Two coaxial hand knobs hang under the stage of our wafer microscope. The upper one moves the stage in Y. This part takes its turn up to a toothed belt.

It spins on a fixed brass stem, 7.96 mm in diameter, between two 11 mm circlips whose facing sides are 69.55 mm apart. Heights count up from the lower clip:

- Knob: 12 mm bore, from 0.55 to 27.5 mm, with an M3 set screw at 22.5 mm.
- Cover, fitted after the belt and before the knob: 13 mm hole, from 60.5 to 62.5 mm. Inside, the nearest wall is 9 mm from the axis.
- Belt: GT2, 2 mm pitch, 3 mm wide, from 65.3 to 68.3 mm. 20 teeth here drive 32 on the far pulley, which has a flange above the belt only.

Allow for 17 N at the rim of the far pulley's 28 mm friction wheel: 17 x 14 x 20/32 = 149 Nmm here. Fingers and isopropanol reach the part between knob and cover. We build 100 a year.

The part is a shaft, a bearing and a pulley at once, so it is turned as one tube, with the belt's teeth milled into its end.

- **Material:** stainless 303 needs no coating where it is handled and wiped, and steel runs well on the brass stem.
- **Bearing:** the bore is reamed to 8 mm, which leaves 0.04 mm of play. At 69.4 mm long, the tube has 0.15 mm of end play between the clips.
- **Outside:** the lower end is 11.96 mm, to slide into the knob. Above it the tube is 12 mm and clears the cover's hole by 0.5 mm all round.
- **Teeth:** 20 x 2 / pi - 0.51 gives a diameter of 12.22 mm. The grooves are 0.75 mm deep and leave (10.72 - 8) / 2 = 1.36 mm of wall. The 149 Nmm shears that section by less than 1 MPa.
- **Flange:** 14.22 mm across and 1 mm thick, it lies 0.2 mm under the belt. The far pulley's flange guards the other edge.

CAD program (FreeCAD, mm):

```python
"""Y tube. Its flange guides the belt from below, and that of the far pulley from above.
z = 0 lies 77.5 above the upper side of the lower clip, from which the brief counts."""

from math import pi
import FreeCAD as App
import Part
from FreeCAD import Vector

UP = Vector(0, 0, 1)

RUN = 0.04  # comes off a shaft that turns or slides
GAP = 0.2  # between the belt's edges and the flanges
Y_TUBE_D = 12
Y_KNOB_Z = (-79.5, -50)
STEM_D = 8
SWING_Z = (-7, -1)  # the swing arm, which carries the far pulley and turns on the stem above the upper clip
BELT_Z = (-12.2, -9.2)
SWING_ROOF, SWING_PLAY = SWING_Z[1] + 0.05, 0.2  # end play of the swing arm, which is faced on both sides, and of the pulley in it
SWING_FLOOR = SWING_ROOF - (SWING_Z[1] - SWING_Z[0]) - SWING_PLAY
BELT_PITCH, BELT_GROOVE, TUBE_TEETH = 2, (1.2, 0.75), 20  # GT2; width and depth of a groove
TUBE_PULLEY_D = round(TUBE_TEETH * BELT_PITCH / pi - 0.51, 2)
PULLEY_Z = (BELT_Z[0] - GAP, BELT_Z[1] + GAP)
CLIP_T = 0.8
CLIPS_Z = (Y_KNOB_Z[0] + 1.2, SWING_FLOOR - CLIP_T)  # one carries the Y tube, one the swing arm
Y_TUBE_Z = (CLIPS_Z[0] + CLIP_T + 0.05, CLIPS_Z[1] - 0.1)


def rod(d, span):
    return Part.makeCylinder(d / 2, span[1] - span[0], Vector(0, 0, span[0]))


def stepped(start, *steps):
    """A shaft along z from start; each step is a diameter and where it ends."""
    rods = []
    for d, end in steps:
        rods.append(rod(d, (start, end)))
        start = end
    return rods[0].multiFuse(rods[1:]).removeSplitter()


def belt_grooves(d, teeth, span):
    """Each groove of a toothed pulley, from outside to its round floor."""
    width, depth = BELT_GROOVE
    half, z = width / 2, span[0]
    outside, centre = d / 2 + width, d / 2 + half - depth
    a, b = Vector(outside, -half, z), Vector(centre, -half, z)
    c, e = Vector(centre, half, z), Vector(outside, half, z)
    profile = Part.Wire([
        Part.LineSegment(a, b).toShape(),
        Part.Arc(b, Vector(centre - half, 0, z), c).toShape(),
        Part.LineSegment(c, e).toShape(),
        Part.LineSegment(e, a).toShape(),
    ])
    groove = Part.Face(profile).extrude(UP * (span[1] - span[0]))
    return [groove.rotated(Vector(), UP, k * 360 / teeth) for k in range(teeth)]


low, high = Y_TUBE_Z
part = stepped(low, (Y_TUBE_D - RUN, Y_KNOB_Z[1]), (Y_TUBE_D, PULLEY_Z[0] - 1), (TUBE_PULLEY_D + 2, PULLEY_Z[0]), (TUBE_PULLEY_D, high))
part = part.cut(belt_grooves(TUBE_PULLEY_D, TUBE_TEETH, (PULLEY_Z[0], high)))
part = part.cut(rod(STEM_D, Y_TUBE_Z))

result = part.removeSplitter()
Part.show(result)
```
